- Gear case of a robot vacuum's left drive wheel, and also the arm on which that wheel swings 31° down.
- Datum: wheel axle, at the case's inboard face. Positions are forward / up / outboard.
- Motor: axis 53.1 forward, front on the datum face, body inboard; can 24.4 x 30.8, boss 6.4, two M3 holes 17 apart, upright. Its pinion is 8.8 across.
- The arm swings about the motor's axis in a fixed bore, about 30 long, inboard. It is 29.3 at the datum face and narrows by 0.6° a side, to 28.7 at 29 inboard.
- Gears: 29 across, on fixed 2 mm pins 17.7 and 35.4 forward; the train reaches 14.3 outboard.
- Axle: 4 mm, in two 8 x 4 bushes, centred 6 inboard and 3 outboard.
- Wheel: 65 x 16, mid-plane 9 inboard; carries 10 N.
- Spring: pulls rearward with 11 N, all the time, at 53.1 / 30.5 / 5.5.
- Stops: a fixed pad above the raised arm, 1 to 3.2 forward and 17.2 up; for the arm at 31° down, a fixed edge at 38.6 forward and 21.2 up.
- Drop switch: the lowered arm presses its lever rearward; the lever's tip lies at 36 / 27 / 10.
- Free width for case and cover: 19 outboard.
- Dust and hair; 60,000 a year.

The motor already lies on the swing axis, so a sleeve round its can serves as the pivot. It is 29 mm long, and its outside narrows from 29 mm at the case to 28.4 mm at the far end. The seat narrows alike, which leaves 0.15 mm of play all round. The bore is 24.5 mm at the case, where it centres the motor, and opens to 25.1 mm.

The gears sit in a tray 15 mm deep with a 2 mm floor and 2.1 mm walls. Its 17.2 mm radius leaves about 0.6 mm round their tips. Blind holes of 1.98 mm grip the pins. Bosses on both sides of the floor hold the bushes 9 mm apart, and the inboard one reaches into the wheel.

A lug, 12.5 mm wide, takes the spring. Its draft thins it from 3 mm to 2.7 mm, with a mean of 2.87 mm. It stands 13.3 mm clear of the case at the hook, so the bending stress is about 11 × 13.3 × 6 / (12.5 × 2.87²) = 8.5 MPa. ABS will creep a little under that constant load, which needs a test.

The tray and sleeve open in opposite directions. One side pin in the mould makes the hook's hole.

The model, in build123d:

```python
"""Left arm case. The origin is the brief's datum; x points forward, y down and z outboard. It mirrors the right case, whose y points up."""

import math
from build123d import *

def sin(angle):
    return math.sin(math.radians(angle))


def cos(angle):
    return math.cos(math.radians(angle))


def polar(radius, angle, about=(0, 0)):
    return about[0] + radius * cos(angle), about[1] + radius * sin(angle)


SIDES = (1, -1)  # the two ways along y
DRAFT = 0.6
SMALL_PILOT = 1.75
PIN_TIGHT = 1.98
WHEEL_MODULE = 0.6
WHEEL_PINION = 12
WHEEL_GEAR = 47
WHEEL_STEP = WHEEL_MODULE * (WHEEL_PINION + WHEEL_GEAR) / 2
ARM = 3 * WHEEL_STEP  # from the axle to the motor, about which the arm swings
ARM_X = 121.5
ARM_R = 17.2
ARM_NOSE = 9
ARM_FLOOR = 2
ARM_DEPTH = 15
ARM_SCREWS = [(1.5 * WHEEL_STEP, side * 14.6) for side in SIDES]
FIRST_GEAR_Z = 2.5
SECOND_GEAR_Z = 6.3
GEAR_PIN_ZS = {2: 1, 1: 4}
SLEEVE_R = 14.5
SLEEVE_L = 29
BUSH_OD = 8
BUSH_L = 4
BUSH_ZS = (-8, 1)
LUG_T = 3
LUG_TOP = 33.5
LUG_W = 12.5
HOOK_R = 30.5
HOOK_X = 127
MOTORS = {  # can diameter and length, shaft diameter and length, boss diameter, screw pitch and thread, boss height
    "wheel": (24.4, 30.8, 2, 6.5, 6.4, 17, 3, 1.5),
    "side": (24.4, 18.5, 2, 7, 6.4, 17, 2, 1.5),
    "roller": (27.7, 37.8, 2.3, 10, 10, 16, 2.5, 2),
}


def outline(*points):
    with BuildSketch(mode=Mode.PRIVATE) as sketch:
        area = sum(a[0] * b[1] - b[0] * a[1] for a, b in zip(points, points[1:] + points[:1]))
        Polygon(*(points if area > 0 else points[::-1]), align=None)
    return sketch.sketch


def rect(x0, x1, y0, y1, radius=0):
    with BuildSketch(mode=Mode.PRIVATE) as sketch:
        with Locations(((x0 + x1) / 2, (y0 + y1) / 2)):
            RectangleRounded(abs(x1 - x0), abs(y1 - y0), radius) if radius else Rectangle(abs(x1 - x0), abs(y1 - y0))
    return sketch.sketch


def disc(radius, *spots):
    with BuildSketch(mode=Mode.PRIVATE) as sketch:
        with Locations(*(spots or [(0, 0)])):
            Circle(radius)
    return sketch.sketch


def drafted(sketch, start, end, draft=DRAFT, axis="z"):
    """The solids that a sketch gives from start to end along an axis; they narrow toward the end by the draft."""
    plane = {"x": Plane.YZ.offset(start), "y": Plane.XZ.offset(-start), "z": Plane.XY.offset(start)}[axis]
    run = Vector(*(float(axis == name) for name in "xyz")) * (end - start)
    solids = []
    for face in sketch.faces():
        solid = Solid.extrude(face.moved(plane.location), run)
        sides = [f for f in solid.faces() if abs(f.normal_at().dot(run.normalized())) < 0.5]
        solids.append(solid.draft(sides, Plane(plane.origin, z_dir=run), draft) if draft else solid)
    return solids


def pad(*args, **words):
    add(drafted(*args, **words))


def pocket(*args, **words):
    add(drafted(*args, **words), mode=Mode.SUBTRACT)


def holes(spots, d, start, end, axis="z"):
    pocket(disc(d / 2, *spots), start, end, 0, axis)


def cores(spots, d, mouth, end):
    """Holes with the draft of their core pins."""
    pocket(disc(d / 2, *spots), mouth, end)


def seat(d, mouth, floor):
    """The seat of a bush or bearing: a lead-in, then a straight land of 2.8 that grips."""
    land = floor + math.copysign(2.8, mouth - floor)
    add(turned((0, mouth), (d / 2 + 0.3, mouth), (d / 2, land), (d / 2, floor), (0, floor)), mode=Mode.SUBTRACT)


def turned(*profile, about=(0, 0)):
    """A profile of (radius, z) revolved about an axis along z; the seam lies toward -y."""
    face = outline(*profile).face().moved(Plane((0, 0, 0), x_dir=(0, -1, 0), z_dir=(-1, 0, 0)).location)
    return Solid.revolve(face, 360, Axis.Z).moved(Location((*about, 0)))


def arm_outline(inset=0):
    r = ARM_R - inset
    return disc(r) + rect(0, ARM - 5, -r, r) + rect(ARM - 20, ARM + ARM_NOSE - inset, -r, r, 8 - inset)


def motor_holes(kind, x=0, y=0, turn=90):
    return [polar(way * MOTORS[kind][5] / 2, turn, (x, y)) for way in SIDES]


def motor_seat(kind, x, y, turn, start, end):
    holes([(x, y)], MOTORS[kind][4] + 0.1, start, end)
    holes(motor_holes(kind, x, y, turn), MOTORS[kind][6] + 0.3, start, end)


def make_right_arm_case():
    with BuildPart() as case:
        pad(arm_outline() + disc(SLEEVE_R, (ARM, 0)), 0, ARM_FLOOR)
        lug = rect(ARM - LUG_T / 2, ARM + LUG_T / 2, ARM_R - 2, LUG_TOP)
        pad(lug, 0, LUG_W)  # the spring pulls on this lug, which also meets the stop and the drop switch
        pad((arm_outline() - arm_outline(2.1)) + disc(2.3, *ARM_SCREWS), 0, ARM_DEPTH)
        cores(ARM_SCREWS, SMALL_PILOT, ARM_DEPTH, ARM_FLOOR + 1)
        pad(disc(SLEEVE_R, (ARM, 0)) - disc(MOTORS["wheel"][0] / 2 + 0.06, (ARM, 0)), 0, -SLEEVE_L)  # centres the motor by its can
        motor_seat("wheel", ARM, 0, 90, 0, ARM_FLOOR)
        holes([(ARM, 0)], WHEEL_MODULE * (WHEEL_PINION + 3.5), 0, ARM_FLOOR)  # passes the pinion
        pad(disc(5.8), 0, BUSH_ZS[0])
        pad(disc(5.8), ARM_FLOOR, BUSH_ZS[1] + BUSH_L)
        cores([(0, 0)], BUSH_OD - 1.6, BUSH_ZS[0], BUSH_ZS[1])
        seat(BUSH_OD - 0.08, BUSH_ZS[0], BUSH_ZS[0] + BUSH_L)
        seat(BUSH_OD - 0.08, BUSH_ZS[1] + BUSH_L, BUSH_ZS[1])
        pad(disc(2.6, (2 * WHEEL_STEP, 0)), ARM_FLOOR, FIRST_GEAR_Z - 0.15, 0)
        pad(disc(2.6, (WHEEL_STEP, 0)), ARM_FLOOR, SECOND_GEAR_Z - 0.15)
        for steps, z in GEAR_PIN_ZS.items():
            holes([(steps * WHEEL_STEP, 0)], PIN_TIGHT, z, ARM_DEPTH)
        add(lug_hole_core(), mode=Mode.SUBTRACT)
    return case.part


def lug_hole_core():
    return drafted(disc(0.9, (HOOK_R, HOOK_X - ARM_X)), ARM - LUG_T, ARM + 50, 0, "x")


with BuildPart() as case:
    add(mirror(make_right_arm_case(), Plane.XZ, mode=Mode.PRIVATE))

result = case.part
```
